Back shell of the right hip unit of a spring-driven walking aid; it carries the whole mechanism. Datum: hip axis in the back face, X to the tail, Y down, Z outward.

- Pivot shaft, 7.97 mm, at the origin; a thrust washer bears at Z 4.
- Arm, 16 × 4 mm, mid-plane Z 8, sweeps 65 to 240 degrees from X toward Y. Rubber stop sleeves, 12 mm outside, 8 mm bore, at (0.9, -26.5) and (23.9, 18.1), take 133 N.
- Slider, 19 × 10 mm, runs along X at Z 13 and pushes 100 N toward -Y. A 17.5 mm spring follows, to X 69. Its 2.5 mm seat slides behind it, and must go back 4.5 mm so that the spring is laid in slack.
- M4 nut at X 77.5 pushes 305 N toward +X. Its screw's 6.5 mm hexagon neck leaves at X 104 and must click.
- Steel plate lies at Z 18.4, held by 2.9 mm screws at both stops and at (36, ±13.8).
- Support behind: M4 screws at (10.9, -16.8), (-20, -1), (9.1, 17.8), undone for every wash.
- Cover meets it at Z 10.5. Four 2.9 mm screws from behind enter its bosses, which end at Z 5, at (14, -34), (33, 22.8), (87, -6.5), (87, 5.6).
- Sweat, dust. 20,000 a year.

So many guides and seats in one shell call for a moulding, and up to 305 N of spring thrust for a stiff plastic: glass-filled nylon, parted at the rim.

The floor is 2 mm. From it rise a 16 mm hub for the shaft and two 8.4 mm posts that stretch the stop sleeves. The posts reach the steel plate, which is screwed to them and ties their tops.

The channel leaves the slider 0.2 mm a side. Its -Y wall, which takes the 100 N, has two 1.5 mm buttresses behind it. The nut drops into a pocket and bears on a wall about 2.6 mm thick.

A blade 1.2 mm thick stands against the screw's hexagon neck and springs over its corners, which gives six clicks a turn.

The three mounting screws enter brass inserts set from behind, since they are undone for washing. A lip 1.5 mm high stands inside the cover's rim.

CAD program (build123d, mm):

```python
"""Right base. It is built as the left one, with Y up; the mirror at the end turns Y down, as in the brief.

The pod is the hip unit, the carrier is the support behind it, and the knob sits on the M4 screw and has the hexagon neck.
"""

import functools
from itertools import accumulate
from math import asin, atan2, cos, degrees, dist, radians, sin, tan
from build123d import *

HIP_EXTENSION, HIP_FLEXION = 50, 125  # the thigh's travel, in degrees behind and ahead of upright
MOUNT_PCD, MOUNT_ANGLES = 40, (30, 150, 270)  # three M4
CARRIER_GATE = 16  # above the pivot, under the pod
POD_DROOP = 27  # the tail's angle to the support's own axes
POD_RIM = [(104, 8), (82, 19), (60, 29), (40, 37), (20, 43), (-4, 45), (-26, 42), (-42, 31), (-48, 13), (-47, -4),
           (-37, -18), (-25, -30), (-10, -39), (8, -41), (25, -36), (42, -27), (60, -18), (82, -14), (104, -8)]
PANEL_FOOT = [(104, 5), (82, 11), (60, 19), (40, 24), (20, 27), (-1, 29), (-18, 29), (-29, 22), (-34, 10), (-31, -3),
              (-23, -12), (-13, -17), (-2, -21), (11, -25), (25, -24), (42, -17), (60, -11), (82, -8), (104, -5)]
TAIL_X = POD_RIM[0][0]
PART_Z = 10.5
POD_WALL, BASE_TAPER, LIP_H = 2, 4, 1.5
TAIL_SCREWS = [(87, 6.5), (87, -5.6)]
FRONT_SCREWS = [(14, 34), (33, -22.8)]  # behind the carrier
SHAFT_D = 8
HUB_Z, WASHER_T = 4, 0.5
FLANGE_T = 1.5
ARM_T = 4
CAM_T = 6
END_PLAY = 0.4
SLOT_PLAY = 1.2
ARM_Z = HUB_Z + WASHER_T + FLANGE_T + ARM_T / 2
AXIS_Z = ARM_Z + ARM_T / 2 + CAM_T / 2  # cam, roller, spring and preload screw
PLATE_Z = AXIS_Z + CAM_T / 2 + FLANGE_T + WASHER_T + END_PLAY
SLIDER_W = 19
SLIDER_H = 10
SLIDE_PLAY, CHANNEL_WALL, CHANNEL_END, WINDOW_W, LEAD_IN = 0.2, 1.8, 50, 15, 0.6
NUT_X, NUT_AF, NUT_H, NUT_WALL, THRUST_WALL = 77.5, 7, 3.2, 1.3, 2.7  # ISO 4032 M4; the seat can go back 4.7, so the spring is laid in slack
CLICK_X, CLICK_T = (94, 99), 1.2
CHANNEL_SCREWS = [(36, 13.8), (36, -13.8)]
BUTTRESSES = (21.5, 27.5)  # behind the channel's upper wall, which takes the cam's side thrust
BOSS_D, PILOT_D, TOWER_D, TOWER_Z, SCREW_SEAT_Z = 6, 2.3, 9.4, 5, 3  # for 2.9 thread-forming screws
INSERT_HOLE, INSERT_L, INSERT_BOSS_D = 5.6, 4, 10.5  # for a short M4 heat-set insert, 6.3 over its knurl
STOP_RADII, STOP_POST_D = (26.5, 30), 8.4  # flexion, extension
STOP_D = 12
NECK_AF = 6.5
NECK_HOLE = 7.9
ARM_W = 16
ARM_UPRIGHT = 245  # the arm's direction in the pod with the thigh upright
UP = (Align.CENTER, Align.CENTER, Align.MIN)


def polar(r, angle):
    return r * cos(radians(angle)), r * sin(radians(angle))


def ease(t):
    t = min(max(t, 0), 1)
    return t * t * (3 - 2 * t)


def turned(*profile):
    """A solid of revolution about Z from (r, z) corners."""
    with BuildPart() as part:
        with BuildSketch(Plane.XZ):
            Polygon(*profile, align=None)
        revolve(axis=Axis.Z)
    return part.part


def post(d, z0, z1, draft=0.5):
    """A drafted round post from z0 to z1, d across at z1. A negative draft gives a core pin."""
    return turned((0, z0), (d / 2 + abs(z1 - z0) * tan(radians(draft)), z0), (d / 2, z1), (0, z1))


def floor_boss(d, z1, root=0.6):
    """A drafted post that stands on the base's floor, with a blended root."""
    r = d / 2 + (z1 - POD_WALL) * tan(radians(0.5))
    with BuildPart() as part:
        with BuildSketch(Plane.XZ):
            with BuildLine():
                Polyline((r, POD_WALL + root), (d / 2, z1), (0, z1), (0, POD_WALL - 0.5), (r + root, POD_WALL - 0.5), (r + root, POD_WALL - 0.05))
                RadiusArc((r + root, POD_WALL - 0.05), (r, POD_WALL + root), root + 0.1)
            make_face()
        revolve(axis=Axis.Z)
    return part.part


def rib(x0, x1, y0, y1, z0, z1, draft=0.5):
    """A drafted block from z0 to z1, with the given sizes at z1."""
    with BuildPart() as part:
        with BuildSketch(Plane.XY.offset(z1)):
            with Locations(((x0 + x1) / 2, (y0 + y1) / 2)):
                Rectangle(abs(x1 - x0), abs(y1 - y0))
        extrude(amount=z0 - z1, taper=-draft)
    return part.part


def inset(points, by, tail):
    """A pod contour moved inward; by may depend on x. Its open end stands at tail."""
    out = []
    for k, (x, y) in enumerate(points):
        way = (Vector(points[min(k + 1, len(points) - 1)]) - Vector(points[max(k - 1, 0)])).normalized()
        d = by(x) if callable(by) else by
        out.append((x - way.Y * d, y + way.X * d))
    return [(tail, out[0][1]), *out[1:-1], (tail, out[-1][1])]


def blend(a, b, t):
    return [(p[0] + (q[0] - p[0]) * t, p[1] + (q[1] - p[1]) * t) for p, q in zip(a, b)]


def contour(points, z, fall=0):
    """A section of the pod, z high at the hip axis and falling toward the tail."""
    run = [0, *accumulate(dist(a, b) for a, b in zip(blend(POD_RIM, PANEL_FOOT, 0.5), blend(POD_RIM, PANEL_FOOT, 0.5)[1:]))]
    spots = [Vector(x, y, z - fall * x) for x, y in points]
    return Wire([Edge.make_spline(spots, parameters=run), Edge.make_line(spots[-1], spots[0])])


def arm_angle(flexion):
    return ARM_UPRIGHT - flexion


STOPS = [polar(r, arm_angle(flexion) + way * degrees(asin((ARM_W + STOP_D) / 2 / r)))
         for r, flexion, way in zip(STOP_RADII, (HIP_FLEXION, -HIP_EXTENSION), (-1, 1))]
COVER_SCREWS, PLATE_SCREWS = [*FRONT_SCREWS, *TAIL_SCREWS], [*STOPS, *CHANNEL_SCREWS]
INSERTS = [polar(MOUNT_PCD / 2, a + POD_DROOP) for a in MOUNT_ANGLES]


def arm_sweep():
    """The sector that the arm passes through, in the pod's plan."""
    a, b, clear = arm_angle(HIP_FLEXION), arm_angle(-HIP_EXTENSION), ARM_W / 2 + 1.5
    edge = lambda angle, side, r: tuple(Vector(polar(r, angle)) + Vector(polar(clear, angle + 90 * side)))
    with BuildSketch() as sector:
        Polygon(edge(a, -1, 25), edge(a, -1, 70), *(polar(90, a + (b - a) * t) for t in (1 / 3, 2 / 3)), edge(b, 1, 70), edge(b, 1, 25), align=None)
    return sector.sketch


@functools.cache
def base_body(wall=0):
    """The base's tub, which tapers toward the body; with a wall, the room inside."""
    taper = lambda x: 1.2 + (BASE_TAPER - 1.2) * ease((70 - x) / 60)
    heights = (wall, PART_Z + LIP_H + 1) if wall else (0, PART_Z)
    sections = [contour(inset(POD_RIM, lambda x: 1.4 * wall + taper(x) * (1 - z / heights[1]), TAIL_X - 1.4 * wall - 1 + z / heights[1]), z) for z in heights]
    with BuildPart() as part:
        add(Solid.make_loft(sections, ruled=True))
    return part.part


@functools.cache
def base_lip():
    """Stands inside the cover's rim"""
    by = 0.85 * POD_WALL + 0.25
    with BuildPart() as part:
        extrude(Face(contour(inset(POD_RIM, by, TAIL_X - POD_WALL - 0.25), PART_Z)), amount=LIP_H, dir=(0, 0, 1))
    return part.part


@functools.cache
def base_openings():
    """The arm's slot in the front wall, and the notch for the knob's neck."""
    sweep = arm_sweep()
    with BuildPart() as part:
        extrude(Pos(0, 0, ARM_Z - ARM_T / 2 - SLOT_PLAY) * sweep, amount=10, dir=(0, 0, 1), taper=-3)
        with Locations((TAIL_X - POD_WALL, 0, PART_Z)):
            Box(3 * POD_WALL, NECK_HOLE + 0.4, 2 * LIP_H, align=UP)
        with BuildSketch(Plane.YZ.offset(TAIL_X - 2 * POD_WALL)):
            with Locations((0, AXIS_Z)):
                Circle(NECK_HOLE / 2)
        extrude(amount=3 * POD_WALL)
    return part.part


CLICK_Y, CLICK_TOP = NECK_AF / 2 - 0.04, AXIS_Z + 2


def tie_rib(a, b):
    """A low rib on the base's floor from one boss to another."""
    return Pos(a) * Rot(0, 0, degrees(atan2(b[1] - a[1], b[0] - a[0]))) * rib(0, dist(a, b), -0.8, 0.8, POD_WALL - 0.5, TOWER_Z - 0.3)


@functools.cache
def base_fittings():
    """Hub, bosses, stop posts, spring channel, nut box, and the blade that clicks on the knob's neck"""
    guide, rail = SLIDER_W / 2 + SLIDE_PLAY, AXIS_Z - SLIDER_H / 2 - SLIDE_PLAY
    z0, nut_end, limit = POD_WALL - 0.5, NUT_X + NUT_H, base_body(POD_WALL / 2)
    cross_walls = [rib(x0, x1, -25, 25, z0, PART_Z - 0.5) for x0, x1 in ((NUT_X - NUT_WALL + 0.1, NUT_X), (nut_end + 0.5, nut_end + THRUST_WALL - 0.3))]
    hub, tower = floor_boss(2 * SHAFT_D, HUB_Z, 1), floor_boss(TOWER_D, TOWER_Z)
    insert_boss, plate_post = floor_boss(INSERT_BOSS_D, TOWER_Z + 0.5), floor_boss(BOSS_D + 0.4, PLATE_Z)
    stop_post = tower + post(STOP_POST_D, POD_WALL, PLATE_Z)  # its top is screwed to the steel plate
    channel = [rib(x, x + 1.5, guide + 1, guide + 7, z0, PLATE_Z - 2) for x in BUTTRESSES]
    for side, start in ((1, 16.5), (-1, 22)):
        channel += [rib(start, CHANNEL_END, side * (guide + 0.05), side * (guide + CHANNEL_WALL), z0, PLATE_Z),
                    rib(start + 1, CHANNEL_END - 1, side * WINDOW_W / 2, side * (guide + 0.5), z0, rail),
                    rib(CHANNEL_END - 2, NUT_X - 0.6, side * (WINDOW_W / 2 + 0.1), side * (guide - 0.3), z0, rail)]
    lead_in = rib(15, CHANNEL_END + 1, -guide - LEAD_IN, guide + LEAD_IN, PLATE_Z - 3 * LEAD_IN, PLATE_Z, -25)
    nut_box = rib(NUT_X - NUT_WALL, nut_end + THRUST_WALL, -NUT_AF / 2 - 2, NUT_AF / 2 + 2, z0, AXIS_Z + 3.5)
    pocket = rib(NUT_X - 0.25, nut_end + 0.1, -NUT_AF / 2 - 0.25, NUT_AF / 2 + 0.25, POD_WALL + 0.5, AXIS_Z + 4, -0.5)
    slot = rib(NUT_X - 3, nut_end + THRUST_WALL + 1, -2.2, 2.2, AXIS_Z - 2.15, AXIS_Z + 4, -0.5)
    nut_rest = rib(NUT_X - 0.6, nut_end + 1, -0.7, 0.7, z0, AXIS_Z - 4.2)
    click = rib(*CLICK_X, CLICK_Y, CLICK_Y + CLICK_T, z0, CLICK_TOP)
    ties = [tie_rib(STOPS[0], FRONT_SCREWS[0]), tie_rib(STOPS[1], CHANNEL_SCREWS[1])]
    with BuildPart() as part:
        add(cross_walls)
        with Locations(COVER_SCREWS):
            add(tower)
        add(limit, mode=Mode.INTERSECT)
        add([hub, nut_box, click, *channel, *ties])
        for places, boss in ((STOPS, stop_post), (INSERTS, insert_boss), (CHANNEL_SCREWS, plate_post)):
            with Locations(places):
                add(boss)
        for cut in (lead_in, pocket, slot):
            add(cut, mode=Mode.SUBTRACT)
        add(nut_rest)
    return part.part


def base_holes():
    """Holes that are cored from inside"""
    return [post(SHAFT_D - 0.1, 0, HUB_Z, 0), *(Pos(at) * post(PILOT_D + 0.15, POD_WALL, PLATE_Z, -0.5) for at in PLATE_SCREWS),
            *(Pos(at) * post(3.2, SCREW_SEAT_Z, TOWER_Z, 0) for at in COVER_SCREWS)]


def base_counterbores():
    """Cored from behind. An insert's hole has a lead-in, room for the melt, and a lip that keeps it from the arm"""
    r, floor = INSERT_HOLE / 2, INSERT_L + 0.7
    insert = turned((0, 0), (r + 0.4, 0), (r, 0.4), (r, floor), (2.2, floor), (2.2, TOWER_Z + 0.5), (0, TOWER_Z + 0.5))
    relief = Pos(polar(CARRIER_GATE, 90 + POD_DROOP)) * post(5, 0, 0.3, 45)  # clears the scar of the carrier's gate
    return [*(Pos(at) * post(5.9, 0, SCREW_SEAT_Z, 1) for at in COVER_SCREWS), *(Pos(at) * insert for at in INSERTS), relief]


@functools.cache
def make_left_base():
    outside, lip, room, openings = base_body(), base_lip(), base_body(POD_WALL), base_openings()
    fittings, holes = base_fittings(), base_holes() + base_counterbores()
    with BuildPart() as part:
        add([outside, lip])
        add([room, openings], mode=Mode.SUBTRACT)
        add(fittings)
        add(holes, mode=Mode.SUBTRACT)
    return part.part


shape = make_left_base()

with BuildPart() as part:
    add(shape)
    mirror(about=Plane.XZ, mode=Mode.REPLACE)

result = part.part
```
